This plate joins a cord winch, a battery box and a textile harness on the back of a lifting suit. Datum: centre of the box's screws on the plate's outer face; x runs down the spine, y sideways, z away from the wearer.

- Box: four M4 screws at (±22, ±30).
- Winch feet: four M5 screws at (50.6, ±40, −5.1) and (61.2, ±40, −10.7), on a face leaning 28° toward the wearer.
- Brake resistor and thermostat: M3 at (0, 30) and (−12.5, 43). The resistor sheds 92 W in bursts.
- Webbing, 1.5 thick: 50 wide, up the spine from x −71; 38 wide at (−12, ±75, −17), rising 19°; 25 wide at (−60, ±76, −18), rising 36°. The side straps leave on faces turned 40° forward.

The winch pulls down with 525 N at peak, which bends the plate with 56 N m between box and winch. A foam pad covers the inner face, so nothing may stand out there. We need 200 a year.

The plate has to be stiff, carry heat and turn round the body in three directions. Sheet aluminium does all three without tooling: 5052-H32, laser cut, bent three times and anodised.

Thickness follows from the neck between box and winch. It is 100 mm wide, so 6 mm gives 600 mm³ and 93 MPa under 56 N m. At 4 mm it would be 210 MPa, past yield.

The two wings turn 40° forward and the flap 28° in, all with a 6 mm inside radius. The wings end 9 mm above the flap's fold, so the bends don't meet. The flap widens to 150 mm to spread the pull over the pelvis.

Each webbing slot is 5 mm wide, 2 mm longer than its strap, and leaves a 7 mm bar. Square edges would chafe the loaded webbing through, so those of the bars are rounded to 1.5 mm, and with them the rims of the slots and wings. A corner-rounding cutter does this on the flat blank, before it is bent and anodised. All M4 and M5 screws are countersunk from the wearer's side, under the pad. The upper two M5 holes and the thermostat's lie only 5 to 6 mm from a bend, which would pull them out of shape, so these are drilled after bending, not laser cut. A window in the middle saves about 55 g.

CAD program (FreeCAD, mm):

```python
"""Back plate. The origin lies on the outer face, 99 down the spine from the centre of the box's screws."""

import FreeCAD as App
import Part
from FreeCAD import Vector
from math import sin, tan

WINCH_LIFT = 20  # the drive's axis above the plane of the plate
PLATE_T, PLATE_BEND_R = 6, 6  # the neck between wings and flap bears 56 N m of the peak pull with 93 MPa
PLATE_TOP, PLATE_HALF = -177, 50
FLAP_AT, FLAP_BEND, FLAP_LONG, FLAP_HALF, FLAP_FLARE = -61, 28, 50, 75, 12  # it spreads the pull over the back of the pelvis
WING_BEND, WING_END = 40, -70
SLOT_WIDE, SLOT_BAR, SLOT_PLAY = 5, 7, 2  # webbing slots, the bar that the webbing goes round
BAR_R = 1.5  # on the bars' edges, as square ones would chafe the webbing through
PIVOT = PLATE_T + PLATE_BEND_R
FLAP = App.Placement(Vector(FLAP_AT, 0, 0), App.Rotation(Vector(0, 1, 0), FLAP_BEND), Vector(0, 0, -PIVOT))
WING = App.Placement(Vector(0, -PLATE_HALF, 0), App.Rotation(Vector(1, 0, 0), WING_BEND), Vector(0, 0, -PIVOT))  # the left one


def rounded(corners):
    """A face within corners (x, y, radius)."""
    points = [Vector(x, y, 0) for x, y, _ in corners]
    bends = []
    for i, corner in enumerate(points):
        radius = corners[i][2]
        back = (points[i - 1] - corner).normalize()
        ahead = (points[(i + 1) % len(points)] - corner).normalize()
        inward = (back + ahead).normalize()
        half = back.getAngle(ahead) / 2
        reach = radius / tan(half)
        bends.append((corner + back * reach, corner + inward * (radius / sin(half) - radius), corner + ahead * reach))
    edges = []
    for i, (start, middle, end) in enumerate(bends):
        edges.append(Part.LineSegment(bends[i - 1][2], start).toShape())
        if corners[i][2]:
            edges.append(Part.Arc(start, middle, end).toShape())
    return Part.Face(Part.Wire(edges))


BELT_WIDTH = 38
BELT_SLOT = (-111, -22)
BELT_SKEW = 19
SPINE_WIDTH = 50
RIB_SLOT, RIB_SKEW = (-159, -24), 36
RIB_WIDTH = 25
SADDLE_Z = 40
SADDLE_HOLES = (-31, -19)
FOOT = round(FLAP.inverse().multVec(Vector(0, 0, WINCH_LIFT)).x, 2)  # the axis over the flap
BOX_X = -99
BOX_SCREWS = [(x, y) for x in (-22, 22) for y in (-30, 30)]
RESISTOR_HOLE = (0, 30)
THERMOSTAT_HOLE = (-12.5, 43)
CLEAR = {4: 4.5, 5: 5.5}
SINK_M4, SINK_M5 = 9.2, 11.4


def slot_place(centre, skew):
    """On the wing: where the webbing's bar begins, with x along the strap."""
    return App.Placement(Vector(*centre, 0), App.Rotation(Vector(0, 0, 1), -90 - skew))


WING_SLOTS = ((slot_place(BELT_SLOT, BELT_SKEW), BELT_WIDTH + SLOT_PLAY), (slot_place(RIB_SLOT, RIB_SKEW), RIB_WIDTH + SLOT_PLAY))
SPINE_SLOT = (App.Placement(Vector(PLATE_TOP + SLOT_BAR, 0, 0), App.Rotation(Vector(0, 0, 1), 180)), SPINE_WIDTH + SLOT_PLAY)
PLATE_WINDOW = ((-157, 36), (-131, 36), (-131, 20), (-92, 20))
SADDLE_SCREWS = [(FOOT + x, y) for x in SADDLE_HOLES for y in (-SADDLE_Z, SADDLE_Z)]
DOWN = Vector(0, 0, -PLATE_T)


def webbing_slot(place, long):
    slot = rounded([(-SLOT_WIDE, -long / 2, 1), (0, -long / 2, 1), (0, long / 2, 1), (-SLOT_WIDE, long / 2, 1)])
    return slot.extrude(DOWN).transformed(place.toMatrix())


def plate_wing():
    """The left one, with a lobe round each slot."""
    lobes = [place.multVec(Vector(SLOT_BAR, side * (long / 2 + 6), 0)) for place, long in WING_SLOTS[::-1] for side in (-1, 1)]
    wing = rounded([(PLATE_TOP, 0, 0), (PLATE_TOP, -12, 6), *[(p.x, p.y, 4) for p in lobes], (WING_END, -8, 4), (WING_END, 0, 0)])
    return wing.extrude(DOWN).cut([webbing_slot(*slot) for slot in WING_SLOTS])


def plate_middle():
    middle = Part.makeBox(FLAP_AT - PLATE_TOP, 2 * PLATE_HALF, PLATE_T, Vector(PLATE_TOP, -PLATE_HALF, -PLATE_T))
    window = rounded([*[(x, -y, 6) for x, y in PLATE_WINDOW], *[(x, y, 6) for x, y in PLATE_WINDOW[::-1]]])
    return middle.cut([webbing_slot(*SPINE_SLOT), window.extrude(DOWN)])


def plate_flap():
    side = ((0, PLATE_HALF, 0), (3, PLATE_HALF, 3), (FLAP_FLARE, FLAP_HALF, 8), (FLAP_LONG, FLAP_HALF, 12))
    return rounded([*[(x, -y, r) for x, y, r in side], *side[::-1]]).extrude(DOWN)


def smoothed(flat, *slots):
    """A flat of the plate, with its webbing bars' edges rounded; the rounding runs on round the slots and along the outline."""
    spots = [Part.Vertex(place.multVec(Vector(x, 0, z))) for place, _ in slots for x in (0, SLOT_BAR) for z in (0, -PLATE_T)]
    return flat.makeFillet(BAR_R, [min(flat.Edges, key=lambda e: e.distToShape(spot)[0]) for spot in spots])


def sunk_hole(x, y, clear, sink):
    """These screws are sunk into the underside, so that no head lies under the pad."""
    foot = Vector(x, y, -PLATE_T)
    hole = Part.makeCylinder(clear / 2, PLATE_T + 1, foot)
    return hole.fuse(Part.makeCone(sink / 2, clear / 2, (sink - clear) / 2, foot))


wing = smoothed(plate_wing(), *WING_SLOTS).transformed(WING.toMatrix())
section = rounded([(PLATE_TOP, -PLATE_T, BAR_R), (WING_END, -PLATE_T, BAR_R), (WING_END, 0, BAR_R), (PLATE_TOP, 0, BAR_R)])
section = section.transformed(App.Placement(Vector(0, -PLATE_HALF, 0), App.Rotation(Vector(1, 0, 0), 90)).toMatrix())
wing_bend = section.revolve(Vector(0, -PLATE_HALF, -PIVOT), Vector(1, 0, 0), WING_BEND)
left = wing.fuse(wing_bend)
right = left.mirror(Vector(0, 0, 0), Vector(0, 1, 0))

middle = smoothed(plate_middle(), SPINE_SLOT)
corners = [(-PLATE_HALF, -PLATE_T), (PLATE_HALF, -PLATE_T), (PLATE_HALF, 0), (-PLATE_HALF, 0), (-PLATE_HALF, -PLATE_T)]
section = Part.Face(Part.makePolygon([Vector(FLAP_AT, y, z) for y, z in corners]))
flap_bend = section.revolve(Vector(FLAP_AT, 0, -PIVOT), Vector(0, 1, 0), FLAP_BEND)
flap = plate_flap().transformed(FLAP.toMatrix())

plate = middle.multiFuse([left, right, flap_bend, flap]).removeSplitter()

holes = [sunk_hole(x, y, CLEAR[5], SINK_M5).transformed(FLAP.toMatrix()) for x, y in SADDLE_SCREWS]
holes += [sunk_hole(BOX_X + x, y, CLEAR[4], SINK_M4) for x, y in BOX_SCREWS]
holes += [Part.makeCylinder(3 / 2, PLATE_T + 2, Vector(BOX_X + x, y, -PLATE_T - 1)) for x, y in (RESISTOR_HOLE, THERMOSTAT_HOLE)]

result = plate.cut(holes)
Part.show(result)
```
